As a desk lid is lowered, this part draws out the bar that supports it. Take the lid's hinge axis as datum. With the lid shut, a 4 mm rivet on the lid is 84.3 mm behind the axis and 142.2 above; with it open, 165 in front and 10 above. A 4 mm pivot in the bar stays 32.5 below the axis and moves from 340.3 to 142 mm behind it. The open lid and the shelf behind it have their top faces 1.5 mm below the axis. The part passes through a 4.5 mm wide slot in the shelf that starts 26 mm behind the axis; a channel 6 mm wide and 6 deep leads into it. It pulls or pushes with up to 100 N. 300 a year, indoors.

Both end positions put the pivots 310 mm apart, so one rigid link works. A straight one would fail with the lid open: at the hinge line it would lie about 11 mm below the writing surface, inside the wood. I crank it upward, with the elbow 148 mm from the lid end and about 20 mm off the straight line. It then passes over the joint and dips through the channel into the slot.

It is laser-cut from 2 mm DC01 steel and zinc-plated, which leaves room in the 4.5 mm slot. The strip is 10 mm wide. At the elbow 100 N gives 100 × 20 / 33 in bending plus 5 in tension, about 65 MPa, well under yield. The bend has a 100 mm radius, so there is no sharp corner. The ends widen to 12 mm eyes with 4.2 mm holes, 0.2 mm over the pins.

CAD program (OpenSCAD, mm):

```openscad
// Link. The origin is the centre of the lid rivet's hole, not the hinge axis.
// x runs to the bar's pivot, and y is the side it is cranked to, upward in the desk.

$fn = 96;

STEEL = 2;
PIN_D = 4;
PIN_PLAY = 0.2;
LINK_L = 310;
LINK_W = 10;
LINK_EYE = 6;
LINK_ELBOW = [148, 21];
BEND_R = 100;  // on the centre line
BEND_STEPS = 16;

// slopes of the two arms
a1 = atan2(LINK_ELBOW.y, LINK_ELBOW.x);
a2 = atan2(LINK_ELBOW.y, LINK_L - LINK_ELBOW.x);

// directions square to each arm
n1 = 90 + a1;
n2 = 90 - a2;

// the bend's centre lies on the mitre through the elbow
bend = LINK_ELBOW - polar(BEND_R / cos((a1 + a2) / 2), (n1 + n2) / 2);

pins = [[0, 0], [LINK_L, 0]];

function polar(r, a) = r * [cos(a), sin(a)];

function arc(centre, r, from, to) = [
    for (i = [0 : BEND_STEPS])
        centre + polar(r, from + (to - from) * i / BEND_STEPS)
];

module band() {
    polygon(concat(
        [pins[0] + polar(LINK_W / 2, n1)],
        arc(bend, BEND_R + LINK_W / 2, n1, n2),
        [pins[1] + polar(LINK_W / 2, n2), pins[1] - polar(LINK_W / 2, n2)],
        arc(bend, BEND_R - LINK_W / 2, n2, n1),
        [pins[0] - polar(LINK_W / 2, n1)]
    ));
}

module eyes() {
    for (p = pins) translate(p) circle(r = LINK_EYE);
}

module holes() {
    for (p = pins) translate(p) circle(d = PIN_D + PIN_PLAY);
}

linear_extrude(height = STEEL, center = true)
    difference() {
        union() {
            band();
            eyes();
        }
        holes();
    }
```
